A flat 6 mm plywood firewall closes the rear of a drone's body and takes a pusher motor's 70 N of forward thrust, and this part has to join the firewall's edge to the thin formed skin round it. At the firewall's front face the skin is 198 mm wide outside and 1.1 mm thick, and the firewall's top edge lies 166 mm above the belly, close under the wing; 20 mm further forward the skin is 208 mm wide and its belly 6 mm lower. Two girders meet the firewall's front face, with their outer sides 81 mm from the centreline and their lower edges 47 mm above the belly, a reinforcing tape inside the belly ends 21 mm ahead of that face, and 40 aircraft are built a year.

The skin slopes in from the sides and up from below, so a square plywood edge would touch it only along one corner. The ring gives each neighbour a face of its own: a lap that follows the skin's taper for 20 mm, and a flat flange for the firewall. A tapered ring like this is sintered from PA12 without a tool.

The flange lies ahead of the firewall, so forward thrust presses the joint together and doesn't peel it. It is 2 mm thick and about 11 mm wide, which gives a good glue face and still stays outside the girders. The lap is 1.35 mm thick.

With 20 mm of lap the ring stops just behind the belly tape. The ring is open at the top, level with the firewall's edge, where the wing passes.

CAD program (CadQuery, mm):

```python
"""Firewall ring, in the aircraft's frame: x from the centreline, y aft, z up. The firewall's front face lies at y = 194, and the belly there at z = 226."""

import math
import cadquery as cq

BOND = 0.1
THICK_PLY = 6
THICK_WALL = 1.5
POD = ((-575, 8, 263, 277, 270, 2, 2), (-571, 24, 251, 290, 269, 2, 2.2), (-560, 42, 239, 303, 266, 2, 2.6), (-548, 54, 232, 314, 264, 2.1, 3),
       (-500, 80, 224, 366, 274, 2.3, 3.8), (-440, 99, 221, 408, 288, 2.3, 4.8), (-360, 112, 219, 438, 302, 2.2, 5.7),
       (-290, 116, 218, 447, 308, 2.15, 6), (-125, 116, 218, 447, 308, 2.15, 6), (-60, 116, 218, 444, 308, 2.4, 6), (60, 113, 218, 424, 308, 3, 6),
       (160, 106, 218, 420, 308, 3, 5.5), (204, 96, 230, 416, 314, 3, 4), (230, 84, 246, 402, 320, 2.6, 3), (250, 68, 263, 390, 325, 2.2, 2.3),
       (262, 52, 276, 380, 328, 2, 2))
POD_WALL = 1.1
DRAFT = 3  # keel and crown lean off the parting
FIREWALL_Y = 197
FIREWALL_LAP = 20
FIREWALL_FLANGE = 11
WING_Z = 400
FAR = 1200  # beyond any piece


def row_at(rows, y):
    """The row at y, on curves through the given rows that never overshoot them."""
    k = min(max(sum(r[0] <= y for r in rows) - 1, 0), len(rows) - 2)
    rate = lambda i: [(v - u) / (rows[i + 1][0] - rows[i][0]) for u, v in zip(rows[i], rows[i + 1])]
    slope = lambda i: [2 * p * q / (p + q) if p * q > 0 else 0 for p, q in zip(rate(max(i - 1, 0)), rate(min(i, len(rows) - 2)))]
    h = rows[k + 1][0] - rows[k][0]
    t = (y - rows[k][0]) / h
    return [(1 + 2 * t) * (1 - t) ** 2 * a + t * (1 - t) ** 2 * h * p + t * t * (3 - 2 * t) * b + t * t * (t - 1) * h * q
            for a, b, p, q in zip(rows[k], rows[k + 1], slope(k), slope(k + 1))]


def section_at(rows, y):
    """The row at y, with the lean of keel and crown that gives the draft where they slope."""
    row, ahead = row_at(rows, y), row_at(rows, y + 0.01)
    return row[1:] + [math.tan(math.radians(DRAFT)) * (2 - 1 / math.hypot(1, (ahead[i] - row[i]) / 0.01)) for i in (2, 3)]


def hull_point(rows, y, angle):
    """On the left side, from the keel (angle 0) to the crown (180)."""
    half, keel, crown, mid, above, below, keel_lean, crown_lean = section_at(rows, y)
    out, up = math.sin(math.radians(angle)), -math.cos(math.radians(angle))
    full, high, lean = (above, crown - mid, crown_lean) if up > 0 else (below, mid - keel, keel_lean)
    r = (abs(out) ** full + abs(up) ** full) ** (-1 / full)
    return cq.Vector(half * r * out, y, mid + r * up * (high - lean * half * r * out))


def hull_normal(rows, y, angle):
    point = hull_point(rows, y, angle)
    return (hull_point(rows, y + 0.02, angle) - point).cross(hull_point(rows, y, angle + 0.02) - point).normalized()


def under_hull(rows, y, angle, wall):
    """The point a wall's thickness inside, in the same section."""
    point, n = hull_point(rows, y, angle), hull_normal(rows, y, angle)
    inside = point - cq.Vector(n.x, 0, n.z) * (wall / (1 - n.y ** 2))
    return inside if 0 < angle < 180 else cq.Vector(0, y, inside.z)


def hull(rows, y0, y1, wall=0):
    """The solid from y0 to y1, or the room inside a wall: one fair flank through the sections, its mirror image and two ends."""
    steps = max(round((y1 - y0) / 8), 12)
    sections = [[under_hull(rows, y0 + (y1 - y0) * k / steps, angle, wall) for angle in range(0, 181, 5)] for k in range(steps + 1)]
    flank = cq.Face.makeSplineApprox(sections, tol=0.04, minDeg=3, maxDeg=3)
    end_edges = sorted(flank.Edges(), key=lambda e: e.Center().x)[2:]
    ends = [cq.Face.makeFromWires(cq.Wire.assembleEdges([edge, edge.mirror("YZ")])) for edge in end_edges]
    return cq.Solid.makeSolid(cq.Shell.makeShell([flank, flank.mirror("YZ"), *ends]))


def barrel(rows, y, length, wall=0):
    """The section at y, drawn out equally fore and aft."""
    points = [under_hull(rows, y, angle, wall) for angle in range(0, 181, 5)]
    parameters = list(range(len(points)))
    return (
        cq.Workplane("XZ", origin=(0, y, 0))
        .spline([(p.x, p.z) for p in points], parameters=parameters)
        .spline([(-p.x, p.z) for p in reversed(points)], parameters=parameters)
        .wire()
        .extrude(length / 2, both=True)
    )


back = FIREWALL_Y - THICK_PLY / 2 - BOND
ring = (
    cq.Workplane(obj=hull(POD, back - FIREWALL_LAP, back, POD_WALL + 1.5 * BOND))
    .cut(cq.Workplane(obj=hull(POD, back - FIREWALL_LAP - 1, back - 2, POD_WALL + THICK_WALL)))
    .cut(barrel(POD, back, THICK_PLY, POD_WALL + FIREWALL_FLANGE))
    .cut(cq.Workplane(origin=(0, 0, WING_Z - 8)).box(2 * FAR, 2 * FAR, FAR, centered=(True, True, False)))
)

result = ring
```
